- Keeps a breaker's toggle opening covered in every toggle position, so that arc gas and fingers find no open gate. 3,000 a year.
- Datum: the breaker's centre; x across, y along the toggle's travel.
- The gate in the cover is 14.3 mm wide and runs from y = -27 to 13.
- The toggle's stem, 13 mm wide, pushes this part along. At its level the stem fills y = -23.6 to -8.5 at one end of travel and -0.6 to 12.9 at the other.
- It slides on two steel edges, x = ±13.3 to ±14.8, in a track 1.2 mm high and about 30 mm wide.
- It is fitted after the toggle, whose head is 17.6 mm long in y.

A thin insulating slide that stands an arc nearby suggests vulcanised fibre. At 0.8 mm it runs freely in the 1.2 mm track, and a steel-rule die cuts it in one stroke.

It is 29.2 mm wide, so it rests on both steel edges, and 66 mm long. With the toggle at either end of its travel it still overlaps the gate's far end by at least 0.8 mm, even with all play taken up.

The toggle's head won't pass through a hole made for the stem. The notch is therefore open to one side, and the shutter slips on sideways. The notch is 15.6 mm long against at most 15.1 mm of leaning stem, which leaves 0.5 mm of play. A strip 7.7 mm wide on the closed side joins the two halves. A slit of about 2 mm remains beside the stem; this is a screen, not a seal.

The part in CadQuery (millimetres):

```python
"""Shutter. Slides on the frame with the toggle, and keeps the cover's gate shut."""

import cadquery as cq

SHUTTER_W, SHUTTER_T, SHUTTER_NOTCH = 29.2, 0.8, (-11.1, 4.5)


def slab(x0, x1, y0, y1, z0, z1):
    return (
        cq.Workplane("XY", origin=(x0, y0, z0))
        .box(x1 - x0, y1 - y0, z1 - z0, centered=False)
    )


result = (
    slab(-SHUTTER_W / 2, SHUTTER_W / 2, -39, 27, 0, SHUTTER_T)
    .edges("|Z")
    .fillet(2)
    .cut(slab(-6.9, SHUTTER_W, *SHUTTER_NOTCH, 0, SHUTTER_T))
)
```
